A robot's gripper has a box-shaped frame 1,300 mm long. It needs a cover above and the same one below; the upper one also carries valves.

Datum: middle of the frame's length, at the back of its front beam. The cover rests on a 40 mm rail behind the datum and on the beam, 12 mm thick, in front. The rail has M5 threads 20 mm behind the datum, at ±90, ±200, ±326, ±414, ±480, ±551 and ±639 mm.

Four valve blocks of 0.75 kg sit at ±370 and ±595, each 64 wide, reaching from 58 behind to 70 in front. Their screws go through the cover into the rail.

The frame's back face is 42 behind. A hood 202 wide stands on it, 150 high and open toward both covers; cover it too, though not tightly. The gripper's weight counts against payload. Expect 3,000 pieces a year.

One flat outline can close both frame and hood, so no bend is needed. The plate is laser-cut from 3 mm aluminium 5052-H32 and powder coated.

The main strip is 1,299 mm long. It runs from the frame's back face to 70 mm in front of the datum, so it lies under the front ends of the valve blocks. In the middle a tongue reaches 150 mm further back. It is 208 mm wide at its end, a little more than the hood, and widens to 340 at its root.

All fourteen holes lie on one line over the rail. They are 6 mm for M5 screws, which gives room for the tolerance over such a length. The hole pattern is symmetrical, so the same piece serves above and below. The valve blocks' weight goes through their screws straight into the rail.

Four rounded windows save about 0.15 kg and leave a plate of 1.35 kg.

The part in build123d (millimetres):

```python
"""Deck plate."""

from build123d import *

def up(z, x=0, y=0): return Plane((x, y, z), (1, 0, 0), (0, 0, 1))


def both_ways(*distances):
    return tuple(sorted(side * d for d in distances for side in (-1, 1)))


CENTRE = ((0, 0),)
BEAM = (1300, 250)
RAIL = 40
BACK_T = 2
HOOD_X = 100
HOOD_H = 150
FRAME_BACK = -RAIL - BACK_T
FRAME_FRONT = 70
DECK_T = 3
CLUSTERS = both_ways(370, 595)
CLUSTER_Z = 6
CLUSTER_BOLTS = tuple((u, -RAIL / 2 - CLUSTER_Z) for u in both_ways(44))
DECK_BOLTS, DECK_MOUNTS = both_ways(90, 480), both_ways(200)
DECK_HOLES = (*DECK_BOLTS, *DECK_MOUNTS, *[x + u for x in CLUSTERS for u, _ in CLUSTER_BOLTS])
DECK = [(side * x, z, r) for side in (-1, 1) for x, z, r in (
    (HOOD_X + 4, FRAME_BACK - HOOD_H, 6), (HOOD_X + 70, FRAME_BACK, 20), (BEAM[0] / 2 - 0.5, FRAME_BACK, 2), (BEAM[0] / 2 - 0.5, FRAME_FRONT, 2))[::-side]]
DECK_WINDOWS = [(0, FRAME_BACK - 70, 120, 70), *[(x, 42, 130, 26) for x in (0, *both_ways(200))]]  # place and size


def outline(points, plane=Plane.XY, radius=0):
    """A sketch through corners (u, v) or (u, v, radius)."""
    with BuildSketch() as sketch:
        with BuildLine():
            Polyline([p[:2] for p in points], close=True)
        make_face()
        for p in points:
            if r := p[2] if len(p) > 2 else radius:
                fillet(sketch.vertices().sort_by_distance((*p[:2], 0))[0], r)
    face = sketch.face()
    return plane * (face if face.normal_at().Z > 0 else -face)


def oblong(plane, length, width, radius):
    with BuildSketch(plane) as sketch:
        RectangleRounded(length, width, radius)
    return sketch.sketch


def boss(plane, d, height, points=CENTRE, bore=0, taper=0, mode=Mode.ADD):
    with BuildSketch(plane) as sketch:
        with Locations(*points):
            Circle(d / 2)
            if bore:
                Circle(bore / 2, mode=Mode.SUBTRACT)
    return extrude(sketch.sketch, height, taper=taper, mode=mode)


def bore(plane, d, depth, points=CENTRE):
    boss(plane, d, -depth, points, mode=Mode.SUBTRACT)


def block(plane, length, width, height, radius, taper=0, mode=Mode.ADD):
    return extrude(oblong(plane, length, width, radius), height, taper=taper, mode=mode)


with BuildPart() as deck:
    extrude(outline(DECK), DECK_T)
    for x, y, length, width in DECK_WINDOWS:
        block(up(0, x, y), length, width, DECK_T, 12, mode=Mode.SUBTRACT)
    bore(up(DECK_T), 6, DECK_T, [(x, -RAIL / 2) for x in DECK_HOLES])

result = deck.part
```
